This block moves a laser cutting head up and down by ±15 mm. Datum: centre of the guide block's mounting face; x outward, y across, z up.
- Guide block: four M3 threads, 5 deep, at y and z = ±12.5.
- Ball nut: body 22 across and 20 long, flange 8 thick on top, four M3 on a 30 circle, 30° to each side of the y axis. The 10 mm screw's axis is vertical at x = 14.
- Head seat: plane at x = 35, four M4 at y = ±15, z = 0 and 32, two 4 mm dowels at (−3, −15) and (15, 23).
- End buffers: at z = −35 below the block and z = 63 above the nut.
- It passes through a window 41 mm wide.
- Thrust up to 1,100 N; the head weighs under 7 kg.
- Precise, light, 60 a year.

Guide, screw and head must stay square to each other, so one solid block joins them, milled from 6061-T6 bar and anodised.

It is 39 mm wide, 1 mm clear of the window on each side, and 35 mm deep from guide to head. The height follows from the buffers: 98 mm between them, less 30 of stroke and 8 of nut flange, leaves 60.

The nut drops into a 22 mm bore from above, 20.5 deep, with 3 mm of wall behind it. A 12 mm hole lets the screw run on through.

The guide's M3 screws enter from the front, in counterbores 29 deep that leave 6 mm under their heads, so M3 × 10 reach 4 mm into the guide. These holes lie below the nut's bore and beside the screw's. Two dowel holes bring a replaced head seat back to its place.

CAD program (build123d, mm):

```python
"""Slide carriage. The brief's datum lies at (40, 0, -25) here; the axes point the same way."""

import math
from typing import NamedTuple
from build123d import *

CUT = Mode.SUBTRACT
PITCH = {3: 0.5, 4: 0.7, 5: 0.8, 6: 1.0, 8: 1.25, 10: 1.5, 12: 1.75, 16: 2.0, 20: 2.5}  # ISO metric coarse
CLEAR = {3: 3.4, 4: 4.5, 5: 5.5, 6: 6.6, 8: 9, 10: 11, 12: 13.5, 16: 18, 20: 22}
SINK = {3: 6.5, 4: 8, 5: 10, 6: 11, 8: 15, 10: 18, 12: 20, 16: 26}  # counterbores and spot faces
LEAD_IN = 0.5
POINT = 140
JIG_POINT = 118
UNDER = 0.02


class Holes(NamedTuple):
    """Like holes that go into a face. kind: through, blind, tap, tap through, ream, ream through, jig blind or jig ream (down to the drill's point)."""
    face: Plane
    points: list
    d: float
    depth: float
    kind: str = "through"
    sink: tuple = (0, 0)  # counterbore: diameter, depth

    @property
    def core(self):
        return round(self.d - PITCH[self.d], 1) if "tap" in self.kind else round(self.d - 0.2 * ("ream" in self.kind), 1)

    @property
    def drilled(self):
        return self.depth + {"tap": 3 * PITCH.get(self.d, 0), "ream": 1}.get(self.kind, 0)


class Bore(NamedTuple):
    """A round seat in a face, from one level down to another, with a chamfer at its mouth if it is a fit."""
    face: Plane
    d: float
    depth: float
    start: float = 0
    at: tuple = (0, 0)
    fit: bool = False


def facing(way, level, at=(0, 0)):
    """The face that looks along "+X" ... "-Z" at that coordinate. Its x is the piece's y on an X face, else the piece's x."""
    normal = Vector(*[(way[1] == a) * (1 if way[0] == "+" else -1) for a in "XYZ"])
    origin = list(at)
    origin.insert("XYZ".index(way[1]), level)
    return Plane(tuple(origin), (0, 1, 0) if way[1] == "X" else (1, 0, 0), normal)


def polar(radius, angle, at=(0, 0)):
    return at[0] + radius * math.cos(math.radians(angle)), at[1] + radius * math.sin(math.radians(angle))


def grid(xs, ys):
    return [(x, y) for k, y in enumerate(ys) for x in (xs[::-1] if k % 2 else xs)]


def both(size, at=0):
    return at - size, at + size


def spun(profile):
    """The solid that a profile of (radius, z) sweeps about z; a third number rounds that corner."""
    with BuildPart() as solid:
        with BuildSketch(Plane.XZ) as half:
            Polygon(*[corner[:2] for corner in profile], align=None)
            for r, z, rounding in (corner for corner in profile if len(corner) == 3):
                fillet(half.vertices().sort_by_distance((r, z, 0))[0], rounding)
        revolve(axis=Axis.Z)
    return solid.part


def block(x, y, z):
    return Solid.make_box(x[1] - x[0], y[1] - y[0], z[1] - z[0], Plane((x[0], y[0], z[0])))


def drill(*groups):
    """Cuts Holes and Bores from the piece that is being built."""
    for g in groups:
        r = g.d / 2
        if isinstance(g, Bore):
            mouth = [(r + LEAD_IN, -g.start), (r, -g.start - LEAD_IN)] if g.fit else [(r, -g.start)]
            profile, points = [(0, -g.start), *mouth, (r, -g.depth), (0, -g.depth)], [g.at]
        else:
            mouth = [(g.sink[0] / 2, 0), (g.sink[0] / 2, -g.sink[1]), (r, -g.sink[1])] if g.sink[0] else [(r, 0)]
            floor = [(g.core / 2, -g.depth), (g.core / 2, -g.drilled)] * (g.drilled > g.depth)
            tip = 0 if "through" in g.kind else g.core / 2 / math.tan(math.radians((JIG_POINT if "jig" in g.kind else POINT) / 2))
            profile, points = [(0, 0), *mouth, (r, -g.depth), *floor, (0, -g.drilled - tip)], g.points
        tool = spun(profile)
        with Locations(*[g.face.location * Pos(*p) for p in points]):
            add(tool, mode=CUT)


SLIDE_FLOOR = 24
SLIDE_FRONT = 71
SCREW_X = 54
BLOCK_Z = -25
BLOCK = (32, 16, 58.8)
BLOCK_HOLES = 12.5
SLIDE_COVER_T = 1.5
WIPER_SET = 2.5
CARRIAGE_Y, CARRIAGE_Z, CARRIAGE_FRONT = 19.5, (-45, 15), SLIDE_FRONT + SLIDE_COVER_T + WIPER_SET
NUT_D = 22
NUT_LONG = 20
NUT_POINTS = [polar(15, a) for a in (60, 120, 240, 300)]
SEAT_POINTS = grid(both(15), (-25, 7))
SEAT_DOWELS = [(-3, -40), (15, -2)]
BLOCK_X = SLIDE_FLOOR + BLOCK[1]
CARRIAGE_FACE, CARRIAGE_TOP = facing("+X", CARRIAGE_FRONT), facing("+Z", CARRIAGE_Z[1], (SCREW_X, 0))
BLOCK_POINTS = grid(both(BLOCK_HOLES), both(BLOCK_HOLES, BLOCK_Z))
CARRIAGE_FRONT_CUTS = [Holes(CARRIAGE_FACE, BLOCK_POINTS, CLEAR[3], CARRIAGE_FRONT - BLOCK_X, sink=(SINK[3], CARRIAGE_FRONT - BLOCK_X - 6)),
                       Holes(CARRIAGE_FACE, SEAT_DOWELS, 4 - UNDER, 7, "ream"), Holes(CARRIAGE_FACE, SEAT_POINTS, 4, 8.5, "tap")]
CARRIAGE_TOP_CUTS = [Bore(CARRIAGE_TOP, NUT_D, NUT_LONG + 0.5, fit=True), Holes(CARRIAGE_TOP, [(0, 0)], 12, CARRIAGE_Z[1] - CARRIAGE_Z[0]),
                     Holes(CARRIAGE_TOP, NUT_POINTS, 3, 9, "tap")]

with BuildPart() as carriage:
    add(block((BLOCK_X, CARRIAGE_FRONT), both(CARRIAGE_Y), CARRIAGE_Z))
    drill(*CARRIAGE_FRONT_CUTS, *CARRIAGE_TOP_CUTS)

result = carriage.part
```
